Close the far end of the air duct in an ionizing bar, where a moulded rail ends in a bore 8.5 mm across and 8 mm deep, its mouth coned out to 9.3 mm over the first 1 mm. The seal is an O-ring of 6 mm bore and 1.5 mm cord, which holds clean dry air or nitrogen at up to 0.5 MPa and 0 to 40 °C; 5,000 plugs are needed a year. On the same axis the end cap has a tubular boss, 8 mm inside and 11 mm outside, which stops 3.5 mm from the rail's end face and is all that keeps the plug from being blown out.

Air pushes on the whole bore: π/4 × 8.5² × 0.5 MPa = 28 N. A flange 11 mm across and 3 mm thick carries this to the boss. It stops 0.5 mm short of the boss, so the plug cannot hold the cap off its seat.

The spigot is 8.3 mm across and 7.5 mm long, so the flange meets the rail before the tip reaches the bore's bottom. The groove is 6.1 mm across, which leaves 1.2 mm for the 1.5 mm cord, a squeeze of 20%. Its centre lies 4.5 mm in, so the ring stays clear of the coned mouth even when air moves the plug out by 0.5 mm. A chamfered tip finds the bore.

I turn it from acetal bar. A mould split along the axis would leave a parting line across the groove, where air could leak. At the groove the stress is only 28 N / 29 mm² = 1 MPa, so plastic is strong enough.

The model, in FreeCAD:

```python
"""End plug."""

import FreeCAD as App
import Part
from FreeCAD import Vector

SEAM = 0.5  # gap between the spigot's tip and the bore's bottom
END_DEEP = 8
SPIGOT_D = 8.3
GLAND_D, GLAND_W, GLAND_AT = 6.1, 2, 4.5  # groove for an O-ring 6 x 1.5
SPIGOT_L, PLUG_D, PLUG_L = END_DEEP - SEAM, 11, 3


def spigot(z):
    """Profile of an end that seals in a manifold whose face lies at z."""
    r, g, at = SPIGOT_D / 2, GLAND_D / 2, z + GLAND_AT - GLAND_W / 2
    return [(r, at), (g, at), (g, at + GLAND_W), (r, at + GLAND_W), (r, z + SPIGOT_L - 0.8), (r - 0.4, z + SPIGOT_L)]


profile = [(0, 0), (PLUG_D / 2, 0), (PLUG_D / 2, PLUG_L), (SPIGOT_D / 2, PLUG_L), *spigot(PLUG_L), (0, PLUG_L + SPIGOT_L)]

points = [Vector(x, 0, z) for x, z in profile]
face = Part.Face(Part.makePolygon(points + points[:1]))
result = face.revolve(Vector(0, 0, 0), Vector(0, 0, 1), 360)

Part.show(result)
```
